This end bracket closes a servo motor's frame and carries rear bearing and encoder. z = 0 is the frame joint, positive toward the encoder.

The frame: 160 bore, 178 square, corners cut back to walls 58 and a slanted floor 90 from the axis, for bolt access. Four M8 x 20 screws on a 186 circle, from 32 degrees.

The bearing's outer ring, 62 x 14, lies from z = -24 to -10 and must slide, with a wave washer 2.8 high behind it. It brings 2,270 N across the axis, at 80 C. Coil ends lie outside 104 diameter, up to z = -6.

The encoder seats at z = 14: 86 square, 75 spigot 4.5 long, four M4 screws on a 90 circle, from 40 degrees. The shaft, 35 across, ends at z = -5; its coupling sweeps 50 from z = -0.5. Coolant splash; 3,000 a year.

A thin plate with many pockets suits die-cast A380 at 3,000 a year. I turn what locates: joint face, spigot, bearing seat, encoder pad and register.

The plate is 12 thick, cored from the joint side to a 4 mm web. Eight ribs of 3.5 tie the bearing boss to the rim, since 2,270 N has to cross that web. The boss is about 75 across, well inside the coil ends.

At 80 C the aluminium seat outgrows the steel ring by 62 × 11e-6 × 60 = 0.04, and the ring could creep round. A groove in the seat takes a greased O-ring that holds it yet lets it slide.

The spigot is a transition fit in the frame, which keeps the bearings in line, and it carries an O-ring against coolant. The screw heads are sunk 8.3 deep. Outside walls have 1 degree of draft, pockets more.

The model, in CadQuery:

```python
"""Rear bracket."""

from math import cos, radians, sin, sqrt, tan
import cadquery as cq

STOCK = 0.5
DRAFT = 1  # outside
CORE_DRAFT = 3  # in pockets and cored holes
LEAD_IN = 0.5
FLANGE_CIRCLE = 230
RIB_W = 3.5
TIE_PCD = 186
TIE_ANGLE = 32
TIE_D = 8
TIE_SINK_D = 15
TIE_SINK = 8.3
FRAME, LOBE, CHANNEL_FLOOR, LOBE_R, CHANNEL_R = 178, 58, 90, 4, 7
REAR_AT = 120
STATOR_BORE = 160
SPIGOT_L, SPIGOT_WALL, SPIGOT_FIT = 6, 3.8, 0.015  # as H6/m6: from 0.01 loose to 0.04 tight, which keeps the bearings in line
GROOVE_W = 2.65
GROOVE_DEPTH = 1.5
GROOVE_FROM = 1.4
REAR_T, REAR_WEB, REAR_EDGE = 12, 4, 1.2
RIM_CORE_R, RIM_CORE_DEPTH = 83.2, 5.5
RIM_PINS = [(14, (46, 77.5)), (11, (80.3, -34.5)), (11, (80.3, 33.5))]  # cores in a quarter of the rim: diameter, place
PAD, PAD_H, PAD_CIRCLE, PAD_PCD, PAD_ANGLE = 86, 2, 106, 90, 40
PAD_TAPPED = 9
REGISTER_D = 75
REGISTER_L = 5
WELL_D, WELL_FLOOR_D, WELL_AT, WELL_HOLE = 70, 60, 116.5, 36.5
RING_PLAY = 0.01
REAR_BEARING, REAR_BEARING_AT = (35, 62, 14), 96  # 6007
CREEP_RING, CREEP_GROOVE_W = (61.5, 1.5), 2  # a greased O-ring in the rear seat keeps the outer ring from turning when the bracket is warm
WAVE_H = 2.8
CLEARANCE = {3: 3.4, 4: 4.5, 8: 9}
PITCH = {3: 0.5, 4: 0.7, 8: 1.25}


def polar(r, angle):
    return r * cos(radians(angle)), r * sin(radians(angle))


def circle_of(pcd, count, first):
    return [polar(pcd / 2, first + k * 360 / count) for k in range(count)]


def turned_by(point, angle):
    x, y = point[:2]
    return (x * cos(radians(angle)) - y * sin(radians(angle)), x * sin(radians(angle)) + y * cos(radians(angle)), *point[2:])


def lean(height, angle=DRAFT):
    return height * tan(radians(angle))


TIE_SPOTS = circle_of(TIE_PCD, 4, TIE_ANGLE)
PAD_SPOTS = circle_of(PAD_PCD, 4, PAD_ANGLE)


def outline(corners):
    """A sketch through corners (x, y) or (x, y, radius)."""
    points = [c[:2] for c in corners]
    sketch = cq.Sketch().polygon(points + points[:1])
    for x, y, radius in (c for c in corners if len(c) == 3):
        sketch = sketch.reset().vertices(cq.selectors.NearestToPointSelector((x, y, 0))).fillet(radius)
    return sketch.reset()


def revolved(*corners):
    """The half section with corners (r, z) or (r, z, radius), revolved about z."""
    return cq.Workplane("XZ").placeSketch(outline(corners)).revolve(360, (0, 0, 0), (0, 1, 0))


def clipped_square(side, circle, blend):
    return cq.Sketch().rect(side, side).circle(circle / 2, mode="i").reset().vertices().fillet(blend).reset()


def placed(tool, spots):
    """Copies of a tool at the spots."""
    return cq.Workplane("XY").pushPoints(spots).eachpoint(lambda loc: tool.val().moved(loc))


def arrayed(tool, r, count, first):
    """Copies of a tool around z, each turned to face outward."""
    return cq.Workplane("XY").polarArray(r, first, 360, count).eachpoint(lambda loc: tool.val().moved(loc))


def where_cut_by(tool):
    """A filter for the edges where a tool's faces ran into a body, without the tool's own edges."""
    faces = cq.Compound.makeCompound(tool.faces().vals())
    edges = cq.Compound.makeCompound(tool.edges().vals())

    def test(edge):
        middle = cq.Vertex.makeVertex(*edge.positionAt(0.5).toTuple())
        return faces.distance(middle) < 1e-3 < edges.distance(middle)

    return test


def core_pin(d, root, tip, draft=CORE_DRAFT):
    """A pin of the die, d across at its rounded tip, that grows toward its root."""
    return revolved((0, root), (d / 2 + lean(abs(tip - root), draft), root), (d / 2, tip, 1.5), (0, tip))


def drilled(d, depth):
    """A blind hole down from z = 0: d wide for depth, then the tap drill's run-out and point."""
    core, deep = (d - PITCH[d]) / 2, depth + 2 * PITCH[d]
    return revolved((0, 0), (d / 2, 0), (d / 2, -depth), (core, -depth), (core, -deep), (0, -deep - lean(core, 20)))


def frame_corners():
    """The cross-shaped outline of frame and rear bracket; its corner channels let a key reach the mounting bolts."""
    foot = CHANNEL_FLOOR * sqrt(2) - LOBE
    quarter = [(FRAME / 2, LOBE, LOBE_R), (foot, LOBE, CHANNEL_R), (LOBE, foot, CHANNEL_R), (LOBE, FRAME / 2, LOBE_R)]
    return [turned_by(c, 90 * k) for k in range(4) for c in quarter]


def spigot_corners(d, length, way, form, face=0):
    """From the root of a spigot to its end, with a lead-in. form: its oversize, and the O-ring's groove (from, width, depth)."""
    over, start, width, depth = form
    r = (d + over) / 2
    steps = [(r, 0), (r, start), (d / 2 - depth, start), (d / 2 - depth, start + width), (r, start + width), (r, length - LEAD_IN), (r - LEAD_IN, length)]
    return [(x, face + way * z) for x, z in steps]


BRACKET_SPIGOT = (SPIGOT_FIT, GROOVE_FROM, GROOVE_W, GROOVE_DEPTH)
REAR_SEAT_END = REAR_BEARING_AT + REAR_BEARING[2] + WAVE_H - REAR_AT
CREEP_Z, CREEP_GROOVE_D = REAR_BEARING_AT + REAR_BEARING[2] / 2 - REAR_AT, CREEP_RING[0] + 2 * CREEP_RING[1]


def rear_bracket_casting():
    roof, pad, floor = REAR_T - REAR_WEB, REAR_T + PAD_H + STOCK, WELL_AT - REAR_AT
    rim, nose = -SPIGOT_L - STOCK, REAR_BEARING_AT - REAR_AT - STOCK
    spigot, wall, seat, well = STATOR_BORE / 2 + STOCK, STATOR_BORE / 2 - SPIGOT_WALL, REAR_BEARING[1] / 2, WELL_D / 2
    casting = (
        cq.Workplane("XY", origin=(0, 0, -STOCK))
        .placeSketch(outline(frame_corners()))
        .extrude(REAR_T + STOCK, taper=DRAFT)
        .faces(">Z")
        .edges()
        .fillet(REAR_EDGE)
    )
    raised = (
        cq.Workplane("XY", origin=(0, 0, REAR_T))
        .placeSketch(clipped_square(PAD + 0.6, PAD_CIRCLE + 0.6, 2))
        .extrude(PAD_H + STOCK, taper=7)
    )
    casting = (
        casting.union(raised)
        .edges(cq.selectors.BoxSelector((-50, -50, REAR_T - 0.01), (50, 50, REAR_T + 0.01)))
        .fillet(0.8)
    )
    # spigot and bearing boss, with the ribbed hollow between them
    casting = casting.union(
        revolved((0, 0), (spigot + 1.2, 0), (spigot + 1.2, -STOCK), (spigot + 0.2, -STOCK, 0.8), (spigot, rim), (seat + 12, rim), (seat + 12, nose),
                 (0, nose))
    )
    hollow = revolved((seat + 5.5, nose), (seat + 6.3, REAR_SEAT_END - 2, 5), (well + 4.5, floor + 1, 5), (well + 5.5, roof, 2),
                      (wall - lean(roof - rim, 2), roof, 2), (wall, rim), (wall, nose))
    rib_l, growth = wall - well + 4, 2 * lean(REAR_T, 2)
    rib = (
        cq.Workplane("XY", origin=(0, 0, -STOCK))
        .rect(rib_l, RIB_W)
        .workplane(offset=REAR_T)
        .rect(rib_l + growth, RIB_W + growth)
        .loft()
    )
    ribs = arrayed(rib, (well + wall) / 2, 8, PAD_ANGLE)
    hollow = hollow.cut(ribs).edges().filter(where_cut_by(ribs)).fillet(1)
    growth = 2 * lean(REAR_T, CORE_DRAFT)
    boss = (
        cq.Workplane("XY", origin=(0, 0, 2))
        .slot2D(8 + 7.6, 7.6)
        .workplane(offset=REAR_T)
        .slot2D(8 + 7.6 + growth, 7.6 + growth)
        .loft()
    )
    bosses = arrayed(boss, PAD_PCD / 2 - 4, 4, PAD_ANGLE)
    hollow = hollow.cut(bosses).edges().filter(where_cut_by(bosses)).fillet(0.6)
    casting = casting.cut(hollow)
    # the rim is cored from the joint face
    casting = casting.cut(
        revolved((RIM_CORE_R - 1.35, -STOCK), (RIM_CORE_R - 1.05, RIM_CORE_DEPTH, 0.8), (RIM_CORE_R + 1.05, RIM_CORE_DEPTH, 0.8),
                 (RIM_CORE_R + 1.35, -STOCK))
    )
    for d, spot in RIM_PINS:
        casting = casting.cut(placed(core_pin(d, -2, roof), [turned_by(spot, 90 * k) for k in range(4)]))
    # the encoder's well and the cored bearing seat
    register, hole, step = REGISTER_D / 2 - STOCK, WELL_HOLE / 2 - STOCK, pad - REGISTER_L
    casting = casting.cut(
        revolved((0, pad), (register + 0.1, pad), (register - 0.1, step, 0.8), (well + 0.3, step), (well, floor + 4.5, 2),
                 (WELL_FLOOR_D / 2 + 1, floor + STOCK, 1), (hole + 0.1, floor + STOCK),
                 (hole - 0.1, REAR_SEAT_END - STOCK), (seat - STOCK - 0.25, REAR_SEAT_END - STOCK, 0.8), (seat - STOCK + 0.2, nose), (0, nose))
    )
    return casting.cut(placed(core_pin(TIE_SINK_D - 1.2, REAR_T, REAR_T + STOCK - TIE_SINK, 2), TIE_SPOTS))


def rear_seat_corners():
    seat, nose = (REAR_BEARING[1] + RING_PLAY) / 2, REAR_BEARING_AT - REAR_AT
    return [(seat + LEAD_IN, nose), (seat, nose + LEAD_IN), (seat, REAR_SEAT_END), (WELL_HOLE / 2, REAR_SEAT_END)]


def register_corners():
    pad = REAR_T + PAD_H
    return [(REGISTER_D / 2 + LEAD_IN, pad), (REGISTER_D / 2, pad - 0.8), (REGISTER_D / 2, pad - REGISTER_L), (WELL_D / 2 - 1, pad - REGISTER_L)]


far, pad, floor, nose = FLANGE_CIRCLE, REAR_T + PAD_H, WELL_AT - REAR_AT, REAR_BEARING_AT - REAR_AT
bracket = rear_bracket_casting()
# turned: joint face and spigot, bearing seat, pad, register and the floor of the well
bracket = bracket.cut(
    revolved((far, 0), *spigot_corners(STATOR_BORE, SPIGOT_L, -1, BRACKET_SPIGOT), (WELL_D * 0.8, -SPIGOT_L), (WELL_D * 0.8, nose), (0, nose),
             (0, nose - 5), (far, nose - 5))
)
bracket = bracket.cut(
    revolved((0, nose), *rear_seat_corners(), (WELL_HOLE / 2, floor), (WELL_FLOOR_D / 2 - 1, floor), (WELL_FLOOR_D / 2, floor + STOCK),
             (WELL_FLOOR_D / 2, pad - REGISTER_L), *register_corners()[::-1],
             (PAD_CIRCLE, pad), (PAD_CIRCLE, pad + 5), (0, pad + 5))
)
bracket = bracket.cut(
    cq.Workplane("XY", origin=(0, 0, CREEP_Z)).circle(CREEP_GROOVE_D / 2).extrude(CREEP_GROOVE_W / 2, both=True)
)
bracket = (
    bracket.copyWorkplane(cq.Workplane("XY", origin=(0, 0, REAR_T)))
    .pushPoints(TIE_SPOTS)
    .cboreHole(CLEARANCE[TIE_D], TIE_SINK_D, TIE_SINK)
)
bracket = bracket.cut(placed(drilled(4, PAD_TAPPED), [(x, y, pad) for x, y in PAD_SPOTS]))

result = bracket
```
